One end of a freezer rack carries the pull handle, whose two clips, centred 51 mm either side of the middle and 93 mm up, each pull outward with 75 N when the rack is frozen in. From the middle of the rack's width at floor level (x rearward, z up, in mm), the wall runs from the open front at x = -70 to a rear wall whose inner face is at x = 69, and from z = 0 to a cover at z = 167.5; inside, it meets an upturned floor edge 20 high and two shelves' side flanges, 12 deep, with tops at z = 56.2 and 111.9. Outside, a welded strip, 1 mm thick and 11 wide, doubles the front edge from z = 34 to 162. Boxes of 136 × 136 × 53 must still pass over the upper shelf, the floor, shelves, cover and rear wall are 0.5 mm stainless sheet, and 2,000 a year go through freezing, washing and autoclaving.

The clips pull on a flat plate, so bending governs. I take 1 mm 304 sheet and estimate about 90 MPa at the full pull, still to be tested. At 0.5 mm the stress would be four times that, beyond the proof stress of annealed 304. A 1 mm wall also spot welds well to 0.5 mm neighbours.

The blank is laser cut and bent twice. The top and rear edges turn inward as 12 mm flanges, which give the cover and the rear wall lapped faces for welding. They stop short of their shared corner so that the bends don't collide. The top flange leaves 54.6 mm above the upper shelf, and the rear one leaves 138 mm of depth, so the largest box passes.

The lower edge stays plain and stands at floor level. The 0.1 mm dents are marks of the welding electrodes; nothing cuts them.

The model, in CadQuery:

```python
"""Near end wall, laid flat: x runs rearward from the middle of the rack's width, y is the height from floor level,
and z points out of the rack, with the outer face at z = 0."""

from math import sqrt
import cadquery as cq

SHEET, WALL = 0.5, 1  # thickness of the case and of its end walls
WIDTH, HEIGHT = 140, 168
ROWS = 3
ROW_PITCH = 55.7
FRONT, REAR = -WIDTH / 2, WIDTH / 2
BACK = REAR - 2 * SHEET  # inner face of the rear wall
FLANGE = 12
CORNER_R = 1  # tips of flanges, and free corners
RELIEF = 1  # a flange ends this far from a corner
WELD_X, WELD_DROP, FLAP_WELD_Z = 61, 7, 15  # from the middle of the wall; under a shelf's top; above the floor
DENT_D, FLAP_DENT_D, DENT_DEPTH = 3, 1.5, 0.1  # the electrodes leave these dents; nothing cuts them
SHELF_Z = [i * ROW_PITCH + SHEET for i in range(1, ROWS)]
WELD_Z = SHELF_Z[-1] - WELD_DROP
FLANGE_END = BACK - 2 * WALL - RELIEF  # clear of the rear flanges' bends
WALL_TOP = HEIGHT - SHEET - 2 * WALL
WALL_PANEL = (FRONT, 0, BACK - 2 * WALL, WALL_TOP)  # it stands on the welding table, as the bottom does


def flange(plane, root, length, t, depth, tip_edges):
    """A flange with its bend, drawn across its root: local x points out of the panel, local y up."""
    mid = t / sqrt(2)
    return (
        cq.Workplane(plane, origin=root)
        .lineTo(0, -t)
        .threePointArc((mid, mid - 2 * t), (t, -2 * t))
        .lineTo(t, -depth)
        .lineTo(2 * t, -depth)
        .lineTo(2 * t, -2 * t)
        .threePointArc((2 * mid, 2 * mid - 2 * t), (0, 0))
        .close()
        .extrude(length)
        .faces("<Z")
        .edges(tip_edges)
        .fillet(CORNER_R)
    )


x0, y0, x1, y1 = WALL_PANEL
panel = (
    cq.Workplane("XY", origin=(x0, y0, -WALL))
    .box(x1 - x0, y1 - y0, WALL, centered=False)
    .edges("|Z and <X and <Y")
    .fillet(CORNER_R)
)

top_flange = flange("YZ", (FRONT, y1, 0), FLANGE_END - FRONT, WALL, FLANGE, "|Y")
low, high = SHEET + RELIEF, WALL_TOP - RELIEF
rear_flange = flange("XZ", (x1, high, 0), high - low, WALL, FLANGE, "|X")

wall = panel.union(top_flange).union(rear_flange)
wall = (
    wall.copyWorkplane(cq.Workplane("XY"))
    .pushPoints([(0, WELD_Z), (WELD_X, WELD_Z)])
    .circle(DENT_D / 2)
    .cutBlind(-DENT_DEPTH)
)
wall = (
    wall.copyWorkplane(cq.Workplane("XY"))
    .pushPoints([(-WELD_X, FLAP_WELD_Z), (WELD_X, FLAP_WELD_Z)])
    .circle(FLAP_DENT_D / 2)
    .cutBlind(-DENT_DEPTH)
)

result = wall
```
